An upright toothed rack locks the height of a sliding carriage. This part holds the foot of the rack at the right distance from a fixed plate.

- The plate's face is the datum; the rack's near face must lie 27 mm from it, parallel.
- Two M5 screws, one 30 mm above the other, pass through the rack and thread into the plate.
- The rack is 16 mm wide and 8 mm thick; the screw line lies 2 mm to one side of its middle.
- Around the lower screw the plate is a strip 24 mm wide, centred on the screw line.
- The rack may be pushed down with 200 N.
- Indoors, no motion. Ten needed a year.

Only one size is critical, the 27 mm between plate and rack. The block is cut from 16 × 50 mm flat bar in 6061-T6, so a single saw setting gives that distance and the bar's own faces do the rest. Two 5.5 mm clearance holes, 30 mm apart, run through it.

The 16 mm width stays inside the 24 mm strip of the plate. The 50 mm height resists tilting: 200 N at the rack's middle, 31 mm from the plate, gives 6.2 N m. The upper screw sits 40 mm above the block's lower edge, so it takes about 155 N, which is little for M5. Printed plastic would creep under the screws and let the rack lean.

The model, in CadQuery:

```python
"""Middle standoff. It is drawn lying on the plate's face, z = 0, with the rack at the top; its upright height runs along y."""

import cadquery as cq

CLEAR = {3: 3.4, 4: 4.5, 5: 5.5, 6: 6.6, 8: 9}  # clearance holes
SUPPORT_H = 31
RACK_W = 16
RACK_T = 8
RACK_SCREW_ZS = (510, 540)
STANDOFF_H, STANDOFF_L = 50, SUPPORT_H - RACK_T / 2  # between the foot plate and the rack

STANDOFF_Z = sum(RACK_SCREW_ZS) / 2
STANDOFF_HOLES = [(0, z - STANDOFF_Z) for z in RACK_SCREW_ZS]

result = (
    cq.Workplane("XY")
    .rect(RACK_W, STANDOFF_H)
    .pushPoints(STANDOFF_HOLES)
    .circle(CLEAR[5] / 2)
    .extrude(STANDOFF_L)
)
```
